A rubber track runs round an idler wheel built from a hub and two flat discs. Each disc needs a running surface at its edge, and this part provides it.

- Running diameter: 244 mm, to match the track.
- Disc: 5 mm thick, its diameter cut to suit this part. Its inner face lies 27 mm from the track's centre plane.
- Guide horns on the track reach 25 mm either side of that plane and must stay free.
- Fork arms stand 54.8 mm from the plane.
- Load: half the laden robot on one wheel at a kerb, 1,700 N, shared by two of these parts.
- Mud, grit and wet grass.
- 12 a year.

A bare disc would press on the rubber with a 5 mm edge. I want a wider band that needs almost no work, so I saw rings from S235 tube, 244.5 mm outside in the catalogues and drawn here as 244, with a 4 mm wall. Rolling and welding a strip would add a whole seam to dress. Tube with so thin a wall is welded too, but only the bead inside is left on it, and that is filed flush where the disc sits.

The ring is 23 mm wide. It starts level with the disc's inner face, 2 mm clear of the guide horns, and ends 50 mm from the centre plane. That leaves 4.8 mm to the fork arm. Between its rounded edges the track gets a flat band of 21 mm, more than four times the width of the disc's edge.

The 236 mm bore drops over a disc cut slightly smaller, and the two are welded. S235 suits that weld, and the ring is powder-coated with the finished wheel. No face needs turning, since rubber runs on it. The saw leaves sharp edges, though. The track reaches past the ring on both sides, and such edges would cut into the rubber, so both outside edges are filed to a radius of about 1 mm before welding.

CAD program (build123d, mm):

```python
"""Idler rim, round Z. z = 0 is the edge level with the disc's inner face, 27 mm from the track's centre plane; +Z points away from that plane."""

import math
from build123d import *

WHEEL_R = 122
WHEEL_HALF = 50
HORN_HALF = 25
GUIDE_PLAY = 2  # between the track's guide horns and the disc on either side of them
GUIDE_HALF = HORN_HALF + GUIDE_PLAY
WHEEL_RIM_T, IDLER_RIM_W = 4, WHEEL_HALF - GUIDE_HALF  # the track runs on the idler's rims
IDLER_RIM_EDGE = 1  # filed round on both outside edges, since the track reaches past them


def outline(*corners):
    """A sketch through corners (x, y) or (x, y, radius)."""
    points, ends, edges = [Vector(*c[:2]) for c in corners], [], []
    for i, corner in enumerate(corners):
        here, radius = points[i], corner[2] if len(corner) > 2 else 0
        back, on = (points[i - 1] - here).normalized(), (points[(i + 1) % len(points)] - here).normalized()
        half = math.radians(back.get_angle(on)) / 2
        reach = radius / math.tan(half) if radius else 0
        crown = here + (back + on).normalized() * (radius / math.sin(half) - radius) if radius else None
        ends.append((here + back * reach, crown, here + on * reach))
    for i, (start, crown, end) in enumerate(ends):
        if (start - ends[i - 1][2]).length > 1e-5:
            edges.append(Edge.make_line(ends[i - 1][2], start))
        if crown is not None:
            edges.append(Edge.make_three_point_arc(start, crown, end))
    return Face(Wire(edges))


def spin(*profile, mode=Mode.ADD):
    """Revolves a half section (radius, z) about Z."""
    revolve(Plane.XZ * outline(*profile), Axis.Z, mode=mode)


def turned(*profile):
    with BuildPart() as piece:
        spin(*profile)
    return piece.part


def ring(bore, outside, low, high, edge=0):
    """A half section whose outside edges are rounded to the radius edge."""
    return [(bore / 2, low), (outside / 2, low, edge), (outside / 2, high, edge), (bore / 2, high)]


result = turned(*ring(2 * (WHEEL_R - WHEEL_RIM_T), 2 * WHEEL_R, 0, IDLER_RIM_W, IDLER_RIM_EDGE))
```
